This is the body of a 65 mm indoor racing quadcopter, 6,000 a year. Datum: centre of the motor square, floor z = 0, nose +y; millimetres.

- Motors: axes (±23, ±23), faces at z 1.8, 0.35 N lift each. Three M1.4 holes on a 6.6 circle, one outward; 2 long screws from below, heads 2.5 x 0.5. Shaft ends, 2.0 across, hang 0.7 below.
- Propellers: 31 across, tips at z 12.5 to 13.5, guarded from the side.
- Flight board: four grommets, bore 2.3, at radius 18 on the x and y axes, z 11 to 15. Thread-forming screws 1.2 x 4 seat at z 16.2: front on this part, others on 1.2 canopy feet.
- Cell: 11.2 x 6.5, at least 50 long, 8.9 g. Slides in along y below z 9 with at most 20 N, resists 3.5 N.
- Survives 2 m drops at 28 g total.
- Limits: 95 x 95, 3 g.

Drops decide the material: polypropylene flexes and recovers, and it is light. At 6,000 a year one moulding pays, and I shape it for two plates without slides, so no face undercuts the pull.

Each guard ring has a 32.9 mm bore, about 1 mm clear of the tips, and a 0.85 mm wall flared at the top. Three struts 1.15 mm wide carry each seat. A 0.9 mm recess hides the screw heads and leaves a 0.9 mm web, so the screws reach 1.1 mm into the motor.

The posts are 2.5 mm at the foot, to stretch the grommets, with 1.0 mm pilot holes. The front post ends at 16.2 mm, the others at 15 mm.

Two rails and a slatted floor form the cradle. Skids leave 5.8 mm of height for the 6.5 mm cell, and swollen uprights squeeze its sides by about 0.2 mm. Ramps of 30° lead it in. Push and hold need testing.

The model, in CadQuery:

```python
"""Frame."""

import math
import cadquery as cq

WHEELBASE = 65
ARM = WHEELBASE / 2
POST_R = 18  # whoop board pattern: a 25.5 square turned 45 degrees
BORE_R, GUARD_WALL, GUARD_DRAFT = 16.45, 0.85, 0.05
GUARD_Z, FLARE_Z, LIP_Z, GUARD_TOP = 10.1, 11.9, 13.3, 13.7
LIP_R, MOUTH_R = 18.55, 17.85
SEAT_T, SEAT_FLAT_R, SEAT_LOBE_R, SEAT_WAIST_R, SEAT_BLEND = 1.8, 5, 2.4, 3.2, 2
RECESS_DEPTH, RECESS_RIM = 0.9, 0.85  # the recess leaves a web of 0.9 under the screws' heads
SHAFT_HOLE_D, SEAT_HOLE_D = 2.8, 1.5
SEAT_MARK_D, SEAT_MARK_AT = 0.9, (2.3, 33)  # a moulding mark beside the outer screw: (radius, angle)
MOTOR_PCD = 6.6  # 07-size motor face: 3 x M1.4
STRUT_W, STRUT_BLEND, STRUT_EDGE = 1.15, 1.2, 0.3
STRUT_HEAD_R, STRUT_HEAD_W, STRUT_HEAD_Z = 15.6, 2.6, 10.6
BRIDGE_Y, BRIDGE_R, BRIDGE_T, BRIDGE_HALF = 29.8, 16, 0.85, 10.5
RIB_T, RIB_TOP, RIB_BLEND = 0.85, 12, 0.8
PAD_R, PAD_TOP, PAD_NOSE = 2.5, 11, 21.7
TIE_FOOT, TIE_HEAD = (20.1, 2.2), (19, 6.6)
POST_D, POST_TOP, POST_DRAFT = 2.5, 15, 0.6
PILOT_D, PILOT_LEAD = 1, 0.1
PAD_BOSS, PAD_EDGE = 0.6, 0.4  # depth of the side pads under their ties
CELL_W, CELL_H = 11.2, 6.5  # 1S whoop pack
SLOT_W, MOUTH_W = CELL_W + 0.2, CELL_W + 0.8  # between the rails: on the floor, and at their flared ends
GRIP_Y, GRIP_RUN, GRIP_SQUEEZE = 14, 3.5, 0.35  # each upright swells inward, and the pack springs it aside
SKID_FLAT, SKID_SQUEEZE = (19.5, 21), 0.7  # where the front and rear skids bear, and how far the pack lifts them
RAMP, SKID_TOE, SKID_ROUND, FLOOR_LEAD = 30, 1.1, 2, 0.5  # lead-ins of skids and floor
FLOOR_Z, FLOOR_T, RAIL_T, RAIL_DRAFT = 0.3, 1.1, 1.1, 0.15
RAIL_OUTER = [(16.3, GUARD_Z), (15.3, 4.8), (12.8, 1.3), (8.5, FLOOR_Z)]
RAIL_INNER = [(13.8, GUARD_Z), (13.3, 6), (11.6, 2.9), (8.5, 2)]
RAIL_GUSSET = (2, 1.4)
SLAT_W, SLAT_PITCH, SLAT_GAP_LENGTH, SLAT_ROUND = 1.3, 3, 10.6, 0.6
CHEVRON_END, CHEVRON_TIP, CHEVRON_W, CHEVRON_SPAN, CHEVRON_ROUND = 5.1, 7.9, 1.4, 10.2, 0.3
GATE_PIP_D = 1.6
SKIN = 1.2
FOOT_TOP = POST_TOP + SKIN
POST_TOPS = {0: POST_TOP, 90: FOOT_TOP, 180: POST_TOP, 270: POST_TOP}  # the front screw seats on a taller post, and the canopy's chin slides under its flange


def polar(r, angle):
    return r * math.cos(math.radians(angle)), r * math.sin(math.radians(angle))


def level(z):
    return cq.Workplane("XY", origin=(0, 0, z))


def turned(part, angle):
    return part.rotate((0, 0, 0), (0, 0, 1), angle)


def cone(r1, r2, height, base):
    return cq.Workplane(obj=cq.Solid.makeCone(r1, r2, height, cq.Vector(*base)))


def bend(start, tangent, end):
    """The middle of an arc that leaves its start along a tangent."""
    heading = math.atan2(tangent[1], tangent[0])
    chord = math.atan2(end[1] - start[1], end[0] - start[0])
    reach = math.dist(start, end) / 2 / math.cos((chord - heading) / 2)
    x, y = polar(reach, math.degrees((heading + chord) / 2))
    return start[0] + x, start[1] + y


def thirds(r):
    """Three places on a circle, each turned outward."""
    return [cq.Location(cq.Vector(*polar(r, way), 0), cq.Vector(0, 0, 1), way) for way in (0, 120, 240)]


def trefoil(lobe_r, waist_r, blend):
    """Three lobes round the motor's screws."""
    return (
        cq.Sketch()
        .circle(waist_r)
        .push(thirds(MOTOR_PCD / 2))
        .circle(lobe_r)
        .reset()
        .clean()
        .vertices()
        .filter(lambda v: abs(math.hypot(v.X, v.Y) - waist_r) < 0.01)
        .fillet(blend)
        .reset()
    )


def guard():
    wall_r, lip = BORE_R + GUARD_WALL, GUARD_TOP - LIP_Z
    rise = (GUARD_DRAFT, FLARE_Z - GUARD_Z)
    inner, mouth = (BORE_R + GUARD_DRAFT, FLARE_Z), (MOUTH_R, GUARD_TOP)
    outer, under_lip = (wall_r + GUARD_DRAFT, FLARE_Z), (LIP_R - lip, LIP_Z - lip)
    return (
        cq.Workplane("XZ")
        .moveTo(BORE_R, GUARD_Z)
        .lineTo(*inner)
        .threePointArc(bend(inner, rise, mouth), mouth)
        .lineTo(LIP_R - lip, GUARD_TOP)
        .threePointArc((LIP_R, LIP_Z), under_lip)
        .threePointArc(bend(outer, rise, under_lip), outer)
        .lineTo(wall_r, GUARD_Z)
        .close()
        .revolve(360, (0, 0, 0), (0, 1, 0))
    )


def spider():
    """A motor seat with its three struts, cut from a dish; +x points outward."""
    wall_r = BORE_R + GUARD_WALL
    neck, head = (STRUT_HEAD_R, STRUT_W / 2), (wall_r + 0.3, STRUT_HEAD_W / 2)
    middle = bend(neck, (1, 0), head)
    strut = (
        cq.Workplane("XY")
        .moveTo(0, -STRUT_W / 2)
        .lineTo(neck[0], -neck[1])
        .threePointArc((middle[0], -middle[1]), (head[0], -head[1]))
        .lineTo(*head)
        .threePointArc(middle, neck)
        .lineTo(0, STRUT_W / 2)
        .close()
        .val()
    )
    plan = (
        trefoil(SEAT_LOBE_R, SEAT_WAIST_R, SEAT_BLEND)
        .push(thirds(0))
        .face(strut)
        .reset()
        .clean()
        .vertices()
        .filter(lambda v: MOTOR_PCD / 2 + SEAT_LOBE_R - 0.3 < math.hypot(v.X, v.Y) < STRUT_HEAD_R - 1)
        .fillet(STRUT_BLEND)
        .reset()
    )

    under, over = (wall_r, STRUT_HEAD_Z), (BORE_R + 0.1, STRUT_HEAD_Z)
    dish = (
        cq.Workplane("XZ")
        .moveTo(0, 0)
        .lineTo(SEAT_FLAT_R, 0)
        .threePointArc(bend((SEAT_FLAT_R, 0), (1, 0), under), under)
        .lineTo(*over)
        .threePointArc(bend((SEAT_FLAT_R, SEAT_T), (1, 0), over), (SEAT_FLAT_R, SEAT_T))
        .lineTo(0, SEAT_T)
        .close()
        .revolve(360, (0, 0, 0), (0, 1, 0))
    )
    dish = turned(dish, 60).intersect(level(-1).placeSketch(plan).extrude(GUARD_TOP))

    # the rims of the flanks, without the circles where the flat seat turns into the dish
    dish = (
        dish.edges("not |Z")
        .filter(lambda e: e.Center().z < STRUT_HEAD_Z - 0.01)
        .filter(lambda e: not (e.geomType() == "CIRCLE" and abs(e.radius() - SEAT_FLAT_R) < 1e-3))
        .fillet(STRUT_EDGE)
    )

    recess = trefoil(SEAT_LOBE_R - RECESS_RIM, SEAT_WAIST_R - RECESS_RIM, SEAT_BLEND)
    holes = (
        cq.Workplane("XY")
        .circle(SHAFT_HOLE_D / 2)
        .polarArray(MOTOR_PCD / 2, 0, 360, 3)
        .circle(SEAT_HOLE_D / 2)
        .extrude(SEAT_T)
    )
    mark = cq.Workplane("XY", origin=(*polar(*SEAT_MARK_AT), 0)).circle(SEAT_MARK_D / 2).extrude(RECESS_DEPTH + 0.1)
    return dish.cut(cq.Workplane("XY").placeSketch(recess).extrude(RECESS_DEPTH)).cut(holes).cut(mark)


def pad(height):
    """A pad on the level of the rings' feet, with its nose toward +x."""
    nose = (
        level(GUARD_Z)
        .moveTo(PAD_NOSE, 0)
        .lineTo(PAD_NOSE, RIB_T / 2)
        .sagittaArc((TIE_FOOT[0], TIE_FOOT[1] + 1), 0.2)
        .lineTo(POST_R + 1, TIE_FOOT[1])
        .lineTo(POST_R + 1, 0)
        .mirrorX()
        .extrude(height)
    )
    return level(GUARD_Z).moveTo(POST_R, 0).circle(PAD_R).extrude(height).union(nose)


def span():
    """What lies between two rings, along +x: bridge, rib, pad and two ties."""
    near, far, rise = BRIDGE_R - BRIDGE_T / 2, BRIDGE_R + BRIDGE_T / 2, LIP_Z - GUARD_Z
    bridge = (
        cq.Workplane("XZ", origin=(BRIDGE_Y + BRIDGE_R, 0, GUARD_Z))
        .polyline([(near, 0), (far, 0), (far - GUARD_DRAFT, rise), (near - GUARD_DRAFT, rise)])
        .close()
        .revolve(360, (0, 0, 0), (0, 1, 0))
        .intersect(
            cq.Workplane("XY")
            .box(BRIDGE_R, 2 * BRIDGE_HALF, GUARD_TOP, centered=(True, True, False))
            .translate((BRIDGE_Y, 0, 0))
        )
    )

    root, flare = BRIDGE_Y - BRIDGE_T / 2 + 0.05, RIB_T / 2 + RIB_BLEND + 0.05
    half = [(PAD_NOSE - 1, RIB_T / 2), (root, RIB_T / 2), (root, flare), (root + BRIDGE_T / 2, flare)]
    rib = (
        level(GUARD_Z)
        .polyline(half + [(x, -y) for x, y in half[::-1]])
        .close()
        .extrude(RIB_TOP - GUARD_Z)
        .edges("|Z")
        .filter(lambda e: e.Center().x > PAD_NOSE and abs(e.Center().y) < RIB_T)
        .fillet(RIB_BLEND)
    )
    part = bridge.union(rib).union(pad(PAD_TOP - GUARD_Z))

    reach = math.dist(TIE_FOOT, TIE_HEAD)
    for side in (1, -1):
        dx, dy = TIE_HEAD[0] - TIE_FOOT[0], side * (TIE_HEAD[1] - TIE_FOOT[1])
        plane = cq.Plane(origin=(TIE_FOOT[0], side * TIE_FOOT[1], 0), xDir=(dx, dy, 0), normal=(dy, -dx, 0))
        tie = (
            cq.Workplane(plane)
            .polyline([(0, GUARD_Z), (reach, GUARD_Z), (reach, LIP_Z), (reach * 0.45, LIP_Z), (0, PAD_TOP)])
            .close()
            .extrude(RIB_T / 2, both=True)
        )
        part = part.union(tie)
    return part


def pad_boss():
    """Under a side pad."""
    return cone(PAD_R - PAD_BOSS / 8, PAD_R, PAD_BOSS, (0, 0, -PAD_BOSS)).faces("<Z").edges().fillet(PAD_EDGE)


def skid():
    """Under the front and the rear pad, along +x. It springs the pack against the floor, and its ramps lead the pack in from either end."""
    (near, far), slope = SKID_FLAT, math.tan(math.radians(RAMP))
    sole = FLOOR_Z + FLOOR_T + CELL_H - SKID_SQUEEZE
    run = (GUARD_Z - sole) / slope
    bar = (
        cq.Workplane("XY")
        .box(far + run - POST_R, RIB_T, GUARD_Z, centered=(False, True, False))
        .translate((POST_R, 0, 0))
    )
    toe = (near - run + SKID_TOE / slope, GUARD_Z - SKID_TOE)
    side = (
        cq.Workplane("XZ")
        .polyline([(POST_R - PAD_R, GUARD_Z), toe, (near, sole), (far, sole), (far + run, GUARD_Z)])
        .close()
        .extrude(POST_R, both=True)
        .edges("|Y")
        .filter(lambda e: e.Center().z < GUARD_Z - 0.01)
        .fillet(SKID_ROUND)
    )
    front = (
        cq.Workplane("YZ")
        .polyline([(-PAD_R, GUARD_Z), (PAD_EDGE - PAD_R, sole), (PAD_R - PAD_EDGE, sole), (PAD_R, GUARD_Z)])
        .close()
        .extrude(BRIDGE_Y)
        .faces("<Z")
        .edges("|X")
        .fillet(2 * PAD_EDGE)
    )
    return pad(-GUARD_Z).union(bar).intersect(side).intersect(front)


def between_rails(half):
    """The room that reaches to a face of the rails, which lean outward for draft."""
    return (
        cq.Workplane("XZ")
        .polyline([(-half, 0), (half, 0), (half + RAIL_DRAFT, GUARD_TOP), (-half - RAIL_DRAFT, GUARD_TOP)])
        .close()
        .extrude(POST_R, both=True)
    )


def cell_slot():
    """The room between the rails: flared at both ends, narrowest between the uprights, drafted like the rails."""
    half = [(SLOT_W / 2, GRIP_Y - GRIP_RUN), (CELL_W / 2 - GRIP_SQUEEZE, GRIP_Y), (MOUTH_W / 2, RAIL_OUTER[0][0] + RAIL_DRAFT), (MOUTH_W / 2, POST_R)]
    right = [(x, -y) for x, y in half[::-1]] + half
    outlines = []
    for z, draft in ((0, 0), (GUARD_TOP, RAIL_DRAFT)):
        points = [cq.Vector(side * (x + draft), side * y, z) for side in (1, -1) for x, y in right]
        plan = cq.Face.makeFromWires(cq.Wire.makePolygon(points, close=True))
        grips = [v for v in plan.Vertices() if abs(abs(v.Y) - GRIP_Y) < 0.01]
        outlines.append(plan.fillet2D(GRIP_RUN, grips).outerWire())
    return cq.Workplane(obj=cq.Solid.makeLoft(outlines, True))


def cradle_floor():
    """Three slats and two chevrons, whose tips are ramped."""
    half, base = (SLOT_W + RAIL_T) / 2, SLAT_PITCH + SLAT_W / 2
    floor = (
        level(FLOOR_Z)
        .polyline([(side * x, side * y) for side in (1, -1) for x, y in ((half, CHEVRON_END), (0, CHEVRON_TIP), (-half, CHEVRON_END))])
        .close()
        .extrude(FLOOR_T)
    )
    gap = (
        level(FLOOR_Z)
        .moveTo(0, SLAT_PITCH / 2)
        .rect(SLAT_GAP_LENGTH, SLAT_PITCH - SLAT_W)
        .extrude(FLOOR_T)
        .edges("|Z")
        .fillet(SLAT_ROUND)
    )
    window = (
        level(FLOOR_Z)
        .polyline([(-CHEVRON_SPAN / 2, base), (CHEVRON_SPAN / 2, base), (0, CHEVRON_TIP - CHEVRON_W)])
        .close()
        .extrude(FLOOR_T)
        .edges("|Z")
        .fillet(CHEVRON_ROUND)
    )
    for angle in (0, 180):
        floor = floor.cut(turned(gap, angle)).cut(turned(window, angle))

    top = FLOOR_Z + FLOOR_T
    lead = [(CHEVRON_TIP, FLOOR_Z), (CHEVRON_TIP, top - FLOOR_LEAD), (CHEVRON_TIP - FLOOR_LEAD / math.tan(math.radians(RAMP)), top)]
    side = (
        cq.Workplane("YZ")
        .polyline(lead + [(-y, z) for y, z in lead[::-1]])
        .close()
        .extrude(SLOT_W, both=True)
    )
    return floor.intersect(side)


def cradle():
    (outer, _), (inner, _) = RAIL_OUTER[0], RAIL_INNER[0]
    rail = (
        cq.Workplane("YZ")
        .moveTo(0, RAIL_OUTER[-1][1])
        .lineTo(*RAIL_OUTER[-1])
        .spline(RAIL_OUTER[::-1], tangents=[(1, 0), (0.1, 1)], scale=False)
        .lineTo(outer + GUARD_DRAFT, LIP_Z)
        .lineTo(inner + GUARD_DRAFT, LIP_Z)
        .lineTo(inner, GUARD_Z)
        .spline(RAIL_INNER, tangents=[(-0.1, -1), (-1, 0)], scale=False)
        .lineTo(0, RAIL_INNER[-1][1])
        .mirrorY()
        .extrude(SLOT_W)
        .intersect(between_rails(SLOT_W / 2 + RAIL_T))
        .cut(cell_slot())
    )
    gusset = cq.Workplane("XY").box(*RAIL_GUSSET, LIP_Z - GUARD_Z - 0.4, centered=(False, True, False))
    for side in (1, -1):
        rail = rail.union(gusset.translate((SLOT_W / 2 + RAIL_T / 2, side * (outer - RAIL_GUSSET[1] / 2 - 0.1), GUARD_Z)))
    pip = cq.Workplane("XY").circle(GATE_PIP_D / 2).extrude(FLOOR_Z + FLOOR_T)
    return rail.union(rail.mirror("YZ")).union(cradle_floor()).union(pip)


def make_frame():
    rotors = (45, 135, 225, 315)
    frame = cradle()

    bay = span()
    for angle in (0, 90, 180, 270):
        frame = frame.union(turned(bay, angle))
    boss = pad_boss()
    for side in (1, -1):
        frame = frame.union(boss.translate((side * POST_R, 0, GUARD_Z)))
    runner = skid()
    for angle in (90, 270):
        frame = frame.union(turned(runner, angle))

    bore = cone(BORE_R + GUARD_WALL / 2, MOUTH_R - GUARD_WALL / 4, GUARD_TOP - GUARD_Z, (ARM, 0, GUARD_Z))
    for angle in rotors:
        frame = frame.cut(turned(bore, angle))
    mount = guard().union(spider()).translate((ARM, 0, 0))
    for angle in rotors:
        frame = frame.union(turned(mount, angle))

    for way, top in POST_TOPS.items():
        x, y = polar(POST_R, way)
        height = top - PAD_TOP
        post = cone(POST_D / 2, POST_D / 2 - height * math.tan(math.radians(POST_DRAFT)), height, (x, y, PAD_TOP))
        pilot = cq.Workplane("XY", origin=(x, y, 0)).circle(PILOT_D / 2).extrude(top)
        lead = cone(PILOT_D / 2 - PILOT_LEAD / 2, PILOT_D / 2 + PILOT_LEAD, 6 * PILOT_LEAD, (x, y, top - 6 * PILOT_LEAD))
        frame = frame.union(post).cut(pilot).cut(lead)
    return frame


result = make_frame()
```
